- Seals the hinged lid of a floor scrubber's dirty-water tank.
- It sits under the lid, on a flat rim 16 mm wide. From the lid's front edge, the rim's outline is 396 mm wide for 290 mm, then 260 mm wide on to 342 mm, at the hinge.
- Shut, the rim stands 4 mm above the tank's flat seat. The hinge fixes that height at the rear.
- The tank's mouth is 300 mm wide and runs from 44 to 276 mm behind the same edge.
- Suction in the tank: 6 kPa. The lid is opened by hand for cleaning, and only its own weight shuts it.
- Dirty water, detergent, uneven mouldings.
- 200 a year.

A lid that shuts under its own weight can't squash firm rubber, and moulded seats are never quite flat. Soft foam forgives both. At 6 mm free and 4 mm shut it is squeezed by a third, which leaves room to follow a dip. The lid's weight alone can't do that: about 1 kg on the ring gives 0.6 kPa, and soft closed-cell foam usually takes 20 to 50 kPa. Nor does the foam touch all round. The hinge holds the rear at 4 mm, so the foam there and along the sides must give before the front comes down. Even with the softest foam that takes about 10 Nm about the hinge; the lid's weight, 10 N at 0.18 m, gives under 2. At the front the foam hangs 4 mm or more above the seat. Air rushes in there when the motor starts, and suction may never pull the lid down.

So the lid must change: its two hinge holes must become slots that reach 2 mm further toward the rim. Then it can rise at the rear, and lies level on the free foam.

Once the ring is closed, suction does the squeezing. Inside the ring lie about 0.108 m², so 6 kPa pulls the lid down with 650 N. Over the ring's 0.017 m² that is 38 kPa: the harder the motor pulls, the tighter the foam sits.

The ring is 12 mm wide, centred on the 16 mm rim, so 2 mm on each side allow for careless placing. It follows the rim all the way round, past the hinge. Where the rim steps in beside the hinge, the foam's inner edge just meets the mouth's rear edge; elsewhere it keeps at least 30 mm clear.

Self-adhesive sheet is die-cut in one piece. A strip would need a joint, and a joint would leak.

CAD program (FreeCAD, mm):

```python
"""Lid seal. Drawn at its free thickness: the seat squeezes it by a third."""

import math
import FreeCAD as App
import Part
from FreeCAD import Vector

LID_L = 290
LID_Y = 198
TONGUE_L = 342
TONGUE_Y = 130
LID_FRAME_W = 16
LID_SEAL_W = 12
LID_SEAL_T = 6


def outline(corners, grow=0):
    """A face from anticlockwise corners (u, v, radius), offset outward by grow."""
    points, ends = [Vector(c[0], c[1], 0) for c in corners], []
    for k, (point, corner) in enumerate(zip(points, corners)):
        a, b = (point - points[k - 1]).normalize(), (points[(k + 1) % len(points)] - point).normalize()
        turn = math.atan2(a.cross(b).z, a.dot(b))
        out = Vector(a.y + b.y, -a.x - b.x, 0).normalize()
        point, r = point + out * (grow / math.cos(turn / 2)), corner[2]
        r = max(r + grow * math.copysign(1, turn), 0) if r else 0
        leg = r * math.tan(abs(turn) / 2)
        ends.append((point - a * leg, point - out * math.copysign(r / math.cos(turn / 2) - r, turn), point + b * leg, r))
    edges = []
    for (start, middle, end, r), following in zip(ends, ends[1:] + ends[:1]):
        if r > 0.01:
            edges.append(Part.Arc(start, middle, end).toShape())
        if (following[0] - end).Length > 1e-6:
            edges.append(Part.LineSegment(end, following[0]).toShape())
    return Part.Face(Part.Wire(edges))


def mirrored(half):
    """Corners on the -v side, completed by their mirror images."""
    return half + [(c[0], -c[1], *c[2:]) for c in half[::-1] if c[1]]


LID_PLAN = mirrored([(0, -LID_Y, 22), (LID_L, -LID_Y, 10), (LID_L, -TONGUE_Y, 4), (TONGUE_L, -TONGUE_Y, 10)])
inset = (LID_FRAME_W - LID_SEAL_W) / 2
width = LID_SEAL_W
t = -LID_SEAL_T

flat = outline(LID_PLAN, -inset).extrude(Vector(0, 0, t))
flat = flat.cut(outline(LID_PLAN, -inset - width).extrude(Vector(0, 0, t)))

result = flat
Part.show(result)
```
